- Closes the bottom of an arc-gas duct in a substation's floor. It keeps the cable trench's damp and animals out, and must give way by itself when a fault in the 10 kV switchgear blows gas down the duct.
- Datum: the middle of the strip of floor between two windows, on the floor's underside.
- Windows: two, each 390 mm long and 115 mm wide, side by side with 30 mm of floor between them.
- Threads in that strip: three M5, on its middle line at 0 and ±170 mm.
- Opening pressure: a few kPa, from above. The space below is free.
- It hangs over a damp trench for the station's life, at -25 to +40 °C, and has to work only once.
- One to a station, 200 a year.

The flap works once, so it needs no hinge: the sheet itself bends. I laser-cut one piece of galvanised steel, 0.8 mm thick, for both windows. The zinc suits the damp trench.

It measures 420 x 280 mm and lies against the floor from below. That laps the windows by 15 mm at their ends and by 10 mm along their outer edges.

Three holes of 5.5 mm on the middle line are its only hold. Gas pushes the two wings down, and they fold about that line. At 2.4 kPa the stress there is 0.0024 x 390 x 115 x 72.5/43 = 181 MPa, about where such soft sheet yields. The opening pressure is still to be tested.

Under its own weight a wing sags by only about 0.3 mm, so the flap stays practically shut. The corners are rounded to 10 mm.

The model, in build123d:

```python
"""Relief flap. It shuts the arc duct against the trench's damp and animals."""

from itertools import product as combinations_of
from build123d import *

def row(count, pitch, middle=0):
    """Evenly spaced places about a middle."""
    return [middle + (k - (count - 1) / 2) * pitch for k in range(count)]


def grid(*rows):
    return list(combinations_of(*rows))


CLEAR = {5: 5.5, 6: 6.6, 8: 9, 10: 11, 12: 13.5, 16: 18}
RELIEF_FLAP = (420, 280, 0.8)
RELIEF_SCREWS = row(3, 170)
CUT = Mode.SUBTRACT
X, Y, Z = Vector(1, 0, 0), Vector(0, 1, 0), Vector(0, 0, 1)


def facing(point, z_dir, x_dir=None):
    """A place at a point, with its z axis along z_dir."""
    z_dir = Vector(z_dir)
    return Location(Plane(origin=point, x_dir=x_dir or (Y if abs(z_dir.X) > 0.1 else X), z_dir=z_dir))


def holes(points, d, axis=Z, length=20, mode=CUT):
    """Round holes along an axis, each centred on its point."""
    with Locations(*[facing(p, axis) for p in points]):
        Cylinder(d / 2, length, mode=mode)


with BuildPart() as part:
    with BuildSketch():
        RectangleRounded(*RELIEF_FLAP[:2], 10)
    extrude(amount=-RELIEF_FLAP[2])
    holes(grid(RELIEF_SCREWS, [0], [0]), CLEAR[5])

result = part.part
```
